480 shafts a year for a small servo motor, which drives either a gearbox or a bare pinion.

Heights count from the motor's mounting face, rearward:
- Bearings 12 × 24 × 6 at 2 to 8 and 41 to 47.
- Rotor ring: bore 40 mm, at 14 to 32, glued on from the rear. The stator's bore is 51 mm.
- Output: bore 10 mm with a 3 × 10 key, from −36.5 to −23. The pinion is drawn against a step by an M4 end screw.
- Brake hub: bore 10 mm with a 3 × 14 key, from 49 on. The brake ends at 81.
- A magnet holder with a 6 mm stem, 5 mm long, stands in the rear end and must run true.
- Torque: 1.25 N m, 3.5 at peak. The pinion has a pitch radius of 11.25 mm, and its teeth mesh at −31.
- The motor is closed and dry inside.

The bare pinion is the hard case. At peak its teeth push with 3.5 / 0.01125 / cos 20° = 331 N, 32 mm in front of the 11.2 mm neck by the front bearing. That is 10.6 N m, or 77 MPa, which C45 bears easily. The output key presses its seat with 700 N on 7 × 1.8 mm, 56 MPa.

The shaft is one piece, 116.5 mm long. Its middle swells to 39.97 mm for the rotor, with a 44 mm collar in front that sets the rotor's place and still passes the stator. Smaller collars back both bearings. The output narrows to 10 mm at −23, and that step takes the pinion. The tail is 10 mm too, and ends at 80, inside the brake, with a 6.1 mm hole for the magnet holder.

It is turned from both ends, so the two 12 mm journals are ground in line afterwards. Blackening keeps off rust.

The model, in build123d:

```python
"""Small motor shaft."""

import math
from build123d import *

SMALL = dict(stator=70, gap=51, bore=40, stack=(14, 32), wound=5, bearing=(12, 24, 6), length=43, shield=8, brake=(76, 32, 62, 10, 3), screw=(4, 40))
SPIGOT = 2
PITCH = {3: 0.5, 4: 0.7, 5: 0.8, 6: 1, 8: 1.25, 10: 1.5, 12: 1.75}
KEY_DEPTH = {3: 1.8, 5: 3, 8: 4, 14: 5.5}
UP, DOWN = (0, 0, 1), (0, 0, -1)
FOOT = (Align.CENTER, Align.CENTER, Align.MIN)


def outline(plane, points, radius=0.0):
    """A sketch of straight sides with round corners; it faces as the plane does."""
    area = sum(a[0] * b[1] - a[1] * b[0] for a, b in zip(points, [*points[1:], points[0]]))
    with BuildSketch(plane) as drawn:
        Polygon(*(points if area > 0 else points[::-1]), align=None)
        if radius:
            fillet(drawn.vertices(), radius)
    return drawn.sketch


def revolved(profile, mode=Mode.ADD):
    """Turns a profile of (radius, z) about z."""
    revolve(outline(Plane.XZ, profile), axis=Axis.Z, mode=mode)


def holes(mouths, way, d, depth):
    """Plain holes that go from their mouths along way."""
    with Locations(*[Plane(m, z_dir=way).location for m in mouths]):
        Cylinder(d / 2, depth, align=FOOT, mode=Mode.SUBTRACT)


def blind_threads(mouths, way, size, depth, reamed=False):
    """Tapped or reamed holes, with the drill's run-on and point."""
    core, run_on = (round(size - 0.2, 1) / 2, 1) if reamed else (round(size - PITCH[size] + 0.01, 1) / 2, 3 * PITCH[size])
    holes(mouths, way, size, depth)
    holes(mouths, way, 2 * core, depth + run_on)
    with Locations(*[Plane(m, z_dir=way).offset(depth + run_on).location for m in mouths]):
        Cone(core, 0, core * math.tan(math.radians(20)), align=FOOT, mode=Mode.SUBTRACT)


def keyseat(shaft_d, width, z, length):
    """A seat on the +x side for a round-ended key to DIN 6885 A."""
    with BuildSketch(Plane((shaft_d / 2 - KEY_DEPTH[width], 0, z), x_dir=UP, z_dir=(1, 0, 0))) as seat:
        SlotOverall(length, width)
    extrude(seat.sketch, amount=KEY_DEPTH[width] + 1, mode=Mode.SUBTRACT)


def brake_face(m):
    return m["length"] - SPIGOT + m["shield"]


def rotor_shaft_profile(m, nose):
    """nose: the output end's (radius, z) up to the front journal. The holder of the encoder's magnet stands in the other end."""
    journal, width, hub, (low, high), rear = m["bearing"][0] / 2 + 0.004, m["bearing"][2], m["bore"] / 2 - 0.015, m["stack"], m["length"] - SPIGOT
    collar, tail, end = journal + 1.8, m["brake"][3] / 2 - 0.01, brake_face(m) + m["brake"][1] - 1
    return [*nose, (journal, 1.4), (journal, SPIGOT + width), (collar, SPIGOT + width), (collar, low - 3), (hub + 2, low - 3), (hub + 2, low), (hub, low), (hub, high - 0.5), (hub - 0.5, high),
            (collar, high), (collar, rear), (journal, rear), (journal, rear + width + 0.6), (journal - 0.4, rear + width + 1), (tail, rear + width + 1), (tail, end - 0.5), (tail - 0.5, end), (0, end)]


SMALL_NOSE = (10, -36.5, 3, 10)
SMALL_STEP = -23


def stepped_shaft_profile(m, nose, step):
    """An end screw draws the pinion against the step."""
    r, end, collar = nose[0] / 2 - 0.01, nose[1], m["bearing"][0] / 2 - 0.4
    return rotor_shaft_profile(m, [(0, end), (r - 0.5, end), (r, end + 0.5), (r, step), (collar, step), (collar, 1)])


BRAKE_KEY_L = 14
HOLDER_STEM = (6, 5)


def shaft_keys(m, nose):
    """Shaft diameter, width, middle and length of the output's key and the brake's."""
    d, end, key, length = nose
    return [(d, key, end + 2 + length / 2, length), (*m["brake"][3:], brake_face(m) + 1 + BRAKE_KEY_L / 2, BRAKE_KEY_L)]


def rotor_shaft(m, profile, nose):
    with BuildPart() as shaft:
        revolved(profile)
        for key in shaft_keys(m, nose):
            keyseat(*key)
        holes([(0, 0, profile[-1][1])], DOWN, HOLDER_STEM[0] + 0.1, HOLDER_STEM[1] + 0.5)
    return shaft.part


with BuildPart() as shaft:
    add(rotor_shaft(SMALL, stepped_shaft_profile(SMALL, SMALL_NOSE, SMALL_STEP), SMALL_NOSE))
    blind_threads([(0, 0, SMALL_NOSE[1])], UP, 4, 10)

result = shaft.part
```
